Wires pull the fingers of a soft glove, and each runs in a plastic sheath that ends at the glove's edge. This piece joins the sheath to the glove.

- Glove side: a socket in soft plastic, 5 mm across and 4 mm long, behind a lip 1 mm thick with a 4.2 mm opening. The stop has to snap in by hand.
- Sheath side: PTFE tube, 4 mm outside and 2 mm bore, which must stay on when the glove is handled.
- One or two wires of 0.5 mm pass through and slide.
- On some lines a crimped sleeve, 1.5 mm across, travels with the wire and must be stopped here.
- The sheath pushes toward the glove with up to 100 N.
- Sweat and skin nearby. 40 a year.

At 5 mm across, with a bore, a neck and a barb all on one axis, this is a lathe part. Brass C360 cuts cleanly at this size. Nickel plating would guard it against sweat, but the collar stands outside the glove, where it can touch the skin, and sweat draws out nickel, which can cause an allergy. So the plating is white bronze, with no nickel in it or under it.

The body is 5 mm across and 4 mm long, to fill the socket, with a 0.5 mm chamfer to lead it past the lip. A chamfer of 0.2 mm would leave a face 4.6 mm across, which can't enter the lip's 4.2 mm opening; with 0.5 mm, a 4 mm face enters first. A 2.2 mm neck passes through the lip to a 4 mm collar, on which the sheath's end bears. The bore is 1.2 mm: two 0.5 mm wires pass side by side, and the 1.5 mm sleeve doesn't. Its mouth at the barb's tip is rounded to 0.2 mm, as a sharp one would fray a wire that comes in aslant from the wider sheath. The glove end is only deburred, as the same radius there would open its mouth to 1.6 mm, and the sleeve would land on the curve with its rim alone, not on a flat face.

The tail is 6 mm long. Its barb is 2.5 mm across for a 2 mm tube, which is pushed on warm, and tapers to 1.9 mm at the tip.

The neck bears the thrust easily: 100 N on 2.67 mm² is 37 MPa. The 0.6 mm collar is worked harder. The tube presses on it 0.46 mm outside the neck on average, and 46 N mm on a root 6.9 mm round is about 110 MPa in bending, little over a third of the 310 MPa at which half-hard C360 yields. The tube is worse off. Its end has 9.4 mm² on the collar, nearly 11 MPa, and PTFE may creep there.

The part in build123d (millimetres):

```python
"""Sheath stop. The body snaps in behind the lip of its socket; the sheath goes over the barbed tail and bears on the collar. The glove's edge is at z = 0."""
# Brass C360, plated with white bronze: no nickel, as the collar can touch the skin

from build123d import *

SHEATH_D = 4
SHEATH_BORE = 2
STOP_NECK_D, STOP_NECK_L, STOP_COLLAR = 2.2, 2, 0.6
STOP_D, STOP_L, STOP_TAIL_L, STOP_BORE, STOP_EDGE = 5, 4, 6, 1.2, 0.5  # the chamfered edge leads the body through the lip's 4.2 mm opening
STOP_MOUTH_R = 0.2  # at the barb's tip only: the crimped sleeve lands on the other end
BARB_D, BARB_TIP_D, BARB_L, BARB_LAND = 2.5, 1.9, 2.5, 0.3  # for PTFE tube 4 x 2, which is pushed on warm
ON_FLOOR = (Align.CENTER, Align.CENTER, Align.MIN)
HANGING = (Align.CENTER, Align.CENTER, Align.MAX)

with BuildPart() as stop:
    with Locations((0, 0, -STOP_NECK_L / 2)):
        Cylinder(STOP_D / 2, STOP_L, align=HANGING)
    chamfer(stop.faces().sort_by(Axis.Z)[0].edges(), STOP_EDGE)
    Cylinder(STOP_NECK_D / 2, STOP_NECK_L)
    with Locations((0, 0, STOP_NECK_L / 2)):
        Cylinder(SHEATH_D / 2, STOP_COLLAR, align=ON_FLOOR)
        Cylinder(SHEATH_BORE / 2, STOP_COLLAR + STOP_TAIL_L - BARB_L, align=ON_FLOOR)
        with Locations((0, 0, STOP_COLLAR + STOP_TAIL_L - BARB_L)):
            Cylinder(BARB_D / 2, BARB_LAND, align=HANGING)
            Cone(BARB_D / 2, BARB_TIP_D / 2, BARB_L, align=ON_FLOOR)
    Hole(STOP_BORE / 2)
    fillet(stop.edges().group_by(Axis.Z)[-1].sort_by(SortBy.RADIUS)[0], STOP_MOUTH_R)

result = stop.part
```
